- Keeps liquid that runs down an instrument's rear wall off its mains inlet and switch.
- Datum: a point on the wall; x sideways, y up, in mm.
- Two M3 threads in the wall at (±40, 7). The wall is flat up to y 14.
- Inlet from x −3 to 43, switch from x −39 to −11. The inlet starts 13 below the datum, the switch 15.
- A plug in the inlet sticks out far beyond this piece. Its top is at y −14, and it must go in and out freely.
- Run-off should leave the wall by at least 25, and pass both parts by at least 10 at the sides.
- Water and hexane; knocks when the instrument is pushed back on the bench.
- 100 a year.

It is a small roof that will be knocked, so I fold it from 1.5 mm stainless 304, left bare: there is no coating to chip.

The roof is 30 mm long and falls outward by 15 degrees. Its underside is lowest at the front bend, 29 mm from the wall and at y −10.0, so the plug passes with 4 mm to spare; a steeper or longer roof would soon touch it.

A plain front edge drips along the whole width, 31 mm from the wall, and the plug sticks out under it, so water lands on the plug and can creep back to the inlet. So I bend the front edge up, within the 30 mm, into a lip 8 mm high from cheek to cheek. It leans out with the roof's slope, to 33 mm from the wall, and its top is almost 6 mm above the gutter behind it. Run-off leaves at the ends, and the plug keeps its room.

A width of 114 mm puts the ends at x ±57, 14 mm past the inlet and 18 mm past the switch. Folding leaves a notch 3 mm square at each front corner, between lip and cheek, which stays open and drains the gutter. It begins at x ±54, 11 mm past the inlet; with a roof 110 mm wide it would drip only 9 mm past. A cheek at each end braces the roof against knocks and leads what runs off the ends down to its outer corner, away from the wall. The cheeks' lower corners and the lip's upper ones are rounded to 3 mm.

The wall flange is 12 mm high, inside the 14 mm of flat wall, with two 3.4 mm holes. Its top and ends are easy to bed in sealant. Folding leaves a hole about 3 mm square at each end, between flange and cheek, and the cheeks stop 0.3 mm off the wall. The sealant must fill both holes and run down the cheeks' rear edges too, or water gets in under the roof; I use a polysulphide, which stands hexane. Each screw gets a bonded seal under its head, or water seeps through the hole and down behind the flange to the inlet and switch.

The part in CadQuery (millimetres):

```python
"""Cowl. Lies on its roof, which sheds what runs down the rear wall clear of inlet and switch; the lip along its front sends that to its ends, and its cheeks brace it and lead what runs off there to their outer corners. The origin is at mid-width on the roof's upper face, where the flange's bend begins: 1.4 below the datum on the wall and 2.6 out from it. y runs out along the roof, z down from it"""

from math import cos, radians, sin, tan
import cadquery as cq

SIDES = (-1, 1)
CLEAR = {3: 3.4, 4: 4.5, 5: 5.5, 6: 6.6}
CORNER_GAP = 0.3
COWL_W, COWL_L, COWL_SLOPE = 114, 30, 15  # its eaves stay 4 over a C13 plug
COWL_FLANGE, COWL_LIP, COWL_CHEEK, COWL_CORNER, COWL_SCREW_PITCH, COWL_SCREW_H = 12, 8, 15, 3, 80, 7
COWL_T = 1.5  # it stands out, and takes knocks
COWL_BEND = 2 * COWL_T

# The wall's face, its y up the wall and its z out from it
COWL_WALL = (
    cq.Location((0, 0, -COWL_T))
    * cq.Location((0, 0, 0), (1, 0, 0), -(90 + COWL_SLOPE))
    * cq.Location((0, 0, -COWL_BEND))
)


def flange(at, out, up, reach, angle=90, flat=0, t=COWL_T):
    """A bend that starts at the edge of a sheet, along out, and turns toward up, and the flat that follows it; it extends by reach both ways along the edge."""
    a = radians(angle)

    def point(r, turn, along=0):
        return (r * sin(turn) + along * cos(turn), 2 * t - r * cos(turn) + along * sin(turn))

    normal = cq.Vector(*out).cross(cq.Vector(*up))
    section = (
        cq.Workplane(cq.Plane(origin=at, xDir=out, normal=normal))
        .moveTo(0, 0)
        .threePointArc(point(2 * t, a / 2), point(2 * t, a))
    )
    if flat > 0:
        section = section.lineTo(*point(2 * t, a, flat)).lineTo(*point(t, a, flat))
    return (
        section.lineTo(*point(t, a))
        .threePointArc(point(t, a / 2), (0, t))
        .close()
        .extrude(reach, both=True)
    )


half, front, slope = COWL_W / 2 - COWL_BEND, COWL_L - COWL_BEND, radians(COWL_SLOPE)
wall = [((z + COWL_T) * tan(slope) - (COWL_BEND - CORNER_GAP) / cos(slope), z) for z in (COWL_CHEEK, COWL_BEND)]

cowl = cq.Workplane("XY").box(2 * half, front, COWL_T, centered=(True, False, False))
cowl = cowl.union(flange((0, 0, COWL_T), (0, -1, 0), (0, 0, -1), half, 90 - COWL_SLOPE, COWL_FLANGE))
# The lip keeps run-off from the plug; the notches between it and the cheeks drain it.
cowl = cowl.union(flange((0, front, COWL_T), (0, 1, 0), (0, 0, -1), half, flat=COWL_LIP - COWL_BEND))
cowl = cowl.edges("|Y").edges("<Z").fillet(COWL_CORNER)

for s in SIDES:
    cheek = (
        cq.Workplane("YZ")
        .workplane(offset=s * (COWL_W - COWL_T) / 2)
        .polyline([(COWL_L, COWL_BEND), (COWL_L, COWL_CHEEK), *wall])
        .close()
        .extrude(COWL_T / 2, both=True)
        .edges("|X")
        .edges(">Z")
        .fillet(COWL_CORNER)
    )
    cowl = cowl.union(flange((s * half, front / 2, 0), (s, 0, 0), (0, 0, 1), front / 2)).union(cheek)

screws = (
    cq.Workplane(cq.Plane(COWL_WALL))
    .pushPoints([(s * COWL_SCREW_PITCH / 2, COWL_SCREW_H) for s in SIDES])
    .circle(CLEAR[3] / 2)
    .extrude(COWL_BEND, both=True)
)

result = cowl.cut(screws)
```
